Closing a small toy plug from below, this piece must hold two contacts and drive a lead onto their teeth in a single push; 300,000 are needed a year. Taking the middle of the plug's underside as datum, the shell's room reaches x = ±6.39 and y = ±6.9 with a roof at z = 5.4, has windows 2.4 mm wide at y = ±4 in both ends from z = 1.95 to 3.95, and has a slot at +x, 2.6 mm wide at the bottom with sides leaning in by 2°, whose top is at 4.55. The contacts' 0.2 mm roots stand against pads at y = ±6.4 with tongues under the roof, one root from x = -4 to -0.4 at -y and its twin half a turn round. Beyond its root each contact is a spring arm, whose foot a stud below pushes 0.3 mm outward; its tabs pass through the roof into the flanks of the plug's own studs, and one has its lower edge at z = 5.5 above (1.9, -4.6), its twin's above (-1.9, 4.6). The lead's two 1 mm cores lie at z = 4.2, four studs (4.8 mm wide, 1.7 mm high) enter below at (±4, ±4), and children will pull on the lead.

One push has to clamp, pierce and lock. A channel 2.1 mm wide centres the cores, and its floor at z = 3.7 is the anvil on which the teeth pierce them.

Two ribs, 1.2 mm thick, press the contact roots against the shell's pads. They end at 5.2 mm and hold the 0.2 mm tongues to the roof.

At the exit, a tongue rises to 3.85 mm. Against the slot's top at 4.55 it pinches the 1 mm cores to 0.7 mm, so a tug is taken there before it reaches the teeth.

Four barbs stand 0.35 mm beyond the room's ends and snap into the windows. Below the plate, a tube of 6.53 mm grips between the four studs.

It is moulded in ABS, parted under the plate, but round the exit tongue the parting steps down to the tongue's foot at z = 0. Its sides lean in upward by 2°, so a parting at the plate would lock its lowest 2 mm in the lower half by 0.07 mm a side. The gate is on the tongue.

CAD program (build123d, mm):

```python
"""Plug base."""

import math
from build123d import *

PITCH = 8
SIDE_GAP = 0.1  # off each side face
STUD_D = 4.8
SOCKET_H = 2  # depth of the room that takes the studs
GRIP = 0.01  # interference on each face that touches a stud: 4 to 7 N a stud, so that a child parts the bricks
SLIP_GAP = 0.05  # on each face of a slip fit
LEAD_IN = 0.3
SOCKET_WALL = (PITCH - STUD_D) / 2 - SIDE_GAP + GRIP
SOCKET_TUBE_D = PITCH * math.sqrt(2) - STUD_D + 2 * GRIP
PLUG_ROOF_Z = 5.4  # underside
PLUG_FLOOR = (SOCKET_H, 3.2)  # underside and top of the base's plate
PLUG_ROOM_X = PITCH - SIDE_GAP - SOCKET_WALL  # from the middle, at the underside
PLUG_BARB = (0.35, 1.8, 0.3)  # out, wide, land
PLUG_RIB = 1.2
PLUG_POST = (1.8, 1.9, 4.6)  # across, x, y: stops on the roof, and carries a tab
CORE_D = 1  # each core of the twin lead
LEAD_Z = 4.2
LEAD_GAP = 0.7  # shell and base pinch the lead to this, so that a pull spares the teeth
LEAD_SLOT = 2.6
LEAD_SLOT_DRAFT = 2
STRIP_T = 0.2
STRIP_BEND_R = 0.4
STRIP_BACK_Y = (PITCH + STUD_D) / 2  # a tab's face is flush with its stud
STRIP_Y = STRIP_BACK_Y - STRIP_T
SPRUNG = 0.3  # a foot is pushed aside so far by its stud, and presses with 1 N
ARM_ROOT_X = -0.4  # left of this, shell and base clamp the strip
CORE_R = CORE_D / 2
UP = (Align.CENTER, Align.CENTER, Align.MIN)


def span(studs):
    return studs * PITCH - 2 * SIDE_GAP


low, high = PLUG_FLOOR
barb, barb_w, land = PLUG_BARB
post_d, post_x, post_y = PLUG_POST
end, tongue = PLUG_ROOM_X - SLIP_GAP, PLUG_ROOF_Z - STRIP_T
channel, anvil = CORE_D + SLIP_GAP, LEAD_Z - CORE_R
with BuildPart() as rib:  # clamps the root of a contact, and holds its tongue against the roof
    with BuildSketch(Plane.YZ.offset(-PITCH / 2)):
        Polygon((-STRIP_Y, low), (PLUG_RIB - STRIP_Y, low), (PLUG_RIB - STRIP_Y, tongue), (STRIP_BEND_R - STRIP_Y, tongue), (-STRIP_Y, tongue - STRIP_BEND_R), align=None)
    extrude(amount=PITCH / 2 + ARM_ROOT_X)
with BuildPart() as piece:
    with BuildSketch(Plane.YZ.offset(end)):  # a tongue closes the shell's slot and pinches the lead
        Trapezoid(LEAD_SLOT - SIDE_GAP, LEAD_Z - LEAD_GAP / 2, 90 - LEAD_SLOT_DRAFT, align=(Align.CENTER, Align.MIN))
    extrude(amount=span(2) / 2 - SIDE_GAP - end)
    with Locations((0, 0, low)):
        Box(2 * end, 2 * (STRIP_Y - SPRUNG), high - low, align=UP)
    with BuildSketch(Plane.YZ):  # a channel centres the lead under the teeth
        half = [(channel + PLUG_RIB, high), (channel + PLUG_RIB, LEAD_Z + CORE_R), (channel + LEAD_IN, LEAD_Z + CORE_R), (channel, LEAD_Z + CORE_R - LEAD_IN), (channel, anvil)]
        Polygon(*half, *[(-y, z) for y, z in reversed(half)], align=None)
    extrude(amount=end, both=True)
    with PolarLocations(0, 2):
        add(rib.part)
        with Locations((post_x, -post_y, high)):
            Cylinder(post_d / 2, PLUG_ROOF_Z - high, align=UP)
    with BuildSketch(Plane.XZ.offset((barb_w - PITCH) / 2), Plane.XZ.offset((PITCH - barb_w) / 2 + barb_w)):
        half = [(PLUG_ROOM_X + barb, low), (PLUG_ROOM_X + barb, low + land), (end, high)]
        Polygon(*half, *[(-x, z) for x, z in reversed(half)], align=None)
    extrude(amount=barb_w, dir=(0, 1, 0))
    Cylinder(SOCKET_TUBE_D / 2, low, align=UP)
    Cylinder(STUD_D / 2 - GRIP, low, align=UP, mode=Mode.SUBTRACT)

result = piece.part
```
